- Two a year, for a sea buoy whose antenna stands in a cable gland on top. This part carries the antenna from inside and sets its height.
- Datum: the gland's axis, with z 0 at three boss faces that look down.
- Bosses: 10 mm across, M3 threads, on a 29 mm radius at −150°, −30° and 90°.
- Gland bore: 19.5 mm, from z 3 to z 38.
- Antenna: its base is at z 38 and takes 4 mm of the jack's thread.
- Jack, fitted from below: 8 mm hexagon, 3 mm thick; thread 6.35 mm across, 9 mm long; 2 mm nut above. It must not turn.
- A 5 mm loom hangs below and is tied at z −16 with a 2.5 × 1 mm cable tie.
- Load: 100 N straight down on the antenna.
- Dry, −20 to 45 °C.

A 100 N push on the antenna should reach the hull's bosses without relying on the gland. The bracket is a tube on a three-armed plate, sintered in PA12 because the hidden hexagon and the tongue then need no extra work.

- **Tube:** 18.5 mm outside, with 0.5 mm of play all round in the gland. The jack's shoulder sits at z 33, which puts 4 mm of thread into the antenna.
- **Top:** 2.5 mm thick. With the 2 mm nut, 0.5 mm remains under the antenna.
- **Hexagon:** an 8.6 mm recess keeps the jack from turning; the 11 mm bore below it passes the lead.
- **Arms:** 10 mm wide and 4 mm thick. Each takes 33 N at 16.5 mm from the hub: 33.3 × 16.5 / (10 × 4² / 6) = 21 MPa, under half of the material's strength.
- **Tongue:** 8 mm square, reaching down to z −20, with a slot for the tie at z −16.

The model, in OpenSCAD:

```openscad
// Antenna bracket. Sets the antenna's height and takes a blow on its top, so that the gland only seals and steadies it.

$fn = 96;
eps = 0.01;

LEAD_IN = 0.5;
CORNER_AZIMUTHS = [-150, -30, 90];
LAND_Z = 88;
GLAND_WASHER_T = 2.5;
GLAND_WASHER_SQUEEZE = 0.5;
GLAND_Z = LAND_Z + GLAND_WASHER_T - GLAND_WASHER_SQUEEZE;
ANTENNA_D = 18.5;
ANTENNA_SEAT = 20;
SMA_D = 6.35;
SMA_ENGAGED = 4;
SMA_AF = 8;
SMA_THREAD_L = 9;
SMA_HEX_H = 3;
BRACKET_Z = 72;
BRACKET_T = 4;
BRACKET_HUB_D = 25;
BRACKET_SCREW_R = 29;
BRACKET_BOSS_D = 10;
BRACKET_BORE_D = 11;
BRACKET_DECK_T = 2.5;
JACK_PLAY = 0.6;
JACK_Z = GLAND_Z + ANTENNA_SEAT + SMA_ENGAGED - SMA_THREAD_L;
CLEARANCE_M3 = 3.8;
TIE_W = 2.5;
TIE_T = 1;
ANCHOR_SIDE = 8;
ANCHOR_BRIDGE_T = 3;
ANCHOR_END = 4;  // beyond the tie's middle
CROWN_TIE_Z = 56;

function polar(radius, azimuth) = [radius * cos(azimuth), radius * sin(azimuth)];

BRACKET_SCREWS = [for (azimuth = CORNER_AZIMUTHS) polar(BRACKET_SCREW_R, azimuth)];

seat = JACK_Z - BRACKET_Z;
tie = CROWN_TIE_Z - BRACKET_Z;
face = BRACKET_BORE_D / 2;
top = seat + BRACKET_DECK_T;

module post() {
    rotate_extrude()
        polygon([
            [0, -eps],
            [ANTENNA_D / 2, -eps],
            [ANTENNA_D / 2, top - LEAD_IN],
            [ANTENNA_D / 2 - LEAD_IN, top],
            [0, top]
        ]);
}

module plate() {
    translate([0, 0, -BRACKET_T])
        linear_extrude(BRACKET_T)
            difference() {
                union() {
                    circle(d = BRACKET_HUB_D);
                    for (screw = BRACKET_SCREWS)
                        hull() {
                            circle(d = BRACKET_BOSS_D);
                            translate(screw) circle(d = BRACKET_BOSS_D);
                        }
                }
                for (screw = BRACKET_SCREWS)
                    translate(screw) circle(d = CLEARANCE_M3);
            }
}

// Bore for the lead, a hexagon that keeps the jack from turning, and the hole for its thread
module jack_bore() {
    translate([0, 0, -BRACKET_T - 1])
        cylinder(d = BRACKET_BORE_D, h = seat - SMA_HEX_H + BRACKET_T + 1);
    translate([0, 0, seat - SMA_HEX_H - eps])
        cylinder(r = (SMA_AF + JACK_PLAY) / 2 / cos(30), h = SMA_HEX_H + eps, $fn = 6);
    translate([0, 0, seat - eps])
        cylinder(d = SMA_D + JACK_PLAY, h = BRACKET_DECK_T + 2 * eps);
}

// Tongue to which the loom is tied
module tongue() {
    difference() {
        translate([-ANCHOR_SIDE / 2, face, tie - ANCHOR_END])
            cube([ANCHOR_SIDE, ANCHOR_SIDE, ANCHOR_END - tie - BRACKET_T + eps]);
        translate([-ANCHOR_SIDE / 2 - eps, face + ANCHOR_BRIDGE_T, tie - (TIE_W + 1) / 2])
            cube([ANCHOR_SIDE + 2 * eps, 2 * TIE_T, TIE_W + 1]);
    }
}

difference() {
    union() {
        post();
        plate();
        tongue();
    }
    jack_bore();
}
```
